A benchtop analyzer has a plastic working deck above a rigid base plate. Ten like posts hold the two apart. Heights count from the plate's top face.

- Foot: the plate is 8 mm thick, with a round socket 7.5 mm across and 3 mm deep. An M4 countersunk screw comes up through its middle and reaches 8 mm above the plate.
- Head: the deck's underside lies at 176 mm. At seven places an M4 screw comes down through it and reaches 12 to 13 mm below that face; at three the deck only rests.
- Load: up to 200 N down, from a leaning hand and the hood; up to 60 N upward at the rear.
- One person tightens the screws, with hand tools.
- The same piece must serve all ten places.
- 2,000 a year.

The length is fixed at 176 mm, so the choices are the bar and its ends. I take 14 mm hexagon bar in 6061 aluminium, sawn, then turned and tapped at both ends. The flats take a spanner while the screw is tightened.

A spigot at the foot, 7.4 mm across and 2.5 mm long, finds the 7.5 mm socket. It stops 0.5 mm short of the socket's floor, so the hexagon's shoulder seats on the plate and sets the height. The head is plain, because there the deck only has to lie flat.

Both M4 threads are 14 mm deep. The foot screw engages over 8 + 2.5 = 10.5 mm, and the upper screw's 13 mm stays clear of the thread's end.

Strength decides nothing: 200 N on the 157 mm² left round the thread is 1.3 MPa. Where the deck only rests, the upper thread stays empty, which is cheaper than keeping a second kind of post.

CAD program (FreeCAD, mm):

```python
"""Deck post."""

import FreeCAD as App
import Part
from FreeCAD import Vector
from math import cos, radians, sin

WALL = 4
DECK_Z = 204
UNDER_Z = DECK_Z - WALL
PAN_Z = 15
PAN_T = 1
DATUM_Z, DATUM_T = PAN_Z + PAN_T, 8
FLOOR_Z = DATUM_Z + DATUM_T
POST_AF, SPIGOT_D, SPIGOT_L = 14, 7.4, 2.5  # hexagon posts
PITCH = {2.5: 0.45, 3: 0.5, 4: 0.7, 5: 0.8, 6: 1, 8: 1.25, 10: 1.5}


def polar(r, angle):
    return (r * cos(radians(angle)), r * sin(radians(angle)))


def circle_of(r, count, first=0):
    return [polar(r, first + 360 * k / count) for k in range(count)]


def rod(d, c0, c1):
    return Part.makeCylinder(d / 2, abs(c1 - c0), Vector(0, 0, min(c0, c1)))


def tapped(m, c0, c1):
    """A blind thread from the face c0 to c1; its core runs three pitches further."""
    core_end = c1 + (3 if c1 > c0 else -3) * PITCH[m]
    return [rod(m, c0, c1), rod(m - PITCH[m], c1, core_end)]


def spigot(d, z0, z1, lead=0.4):
    """A round spigot with a lead-in at its lower end."""
    tip = Part.makeCone(d / 2 - lead, d / 2, lead, Vector(0, 0, z0))
    return tip.fuse(rod(d, z0 + lead, z1))


def hexagon(across, z0, z1):
    corners = [Vector(x, y, z0) for x, y in circle_of(across / 2 / cos(radians(30)), 6)]
    outline = Part.makePolygon(corners + corners[:1])
    return Part.Face(outline).extrude(Vector(0, 0, z1 - z0))


length = UNDER_Z - FLOOR_Z

part = hexagon(POST_AF, 0, length)
part = part.fuse(spigot(SPIGOT_D, -SPIGOT_L, 0)).removeSplitter()
for tool in tapped(4, -SPIGOT_L, 14 - SPIGOT_L) + tapped(4, length, length - 14):
    part = part.cut(tool)

result = part.removeSplitter()
Part.show(result)
```
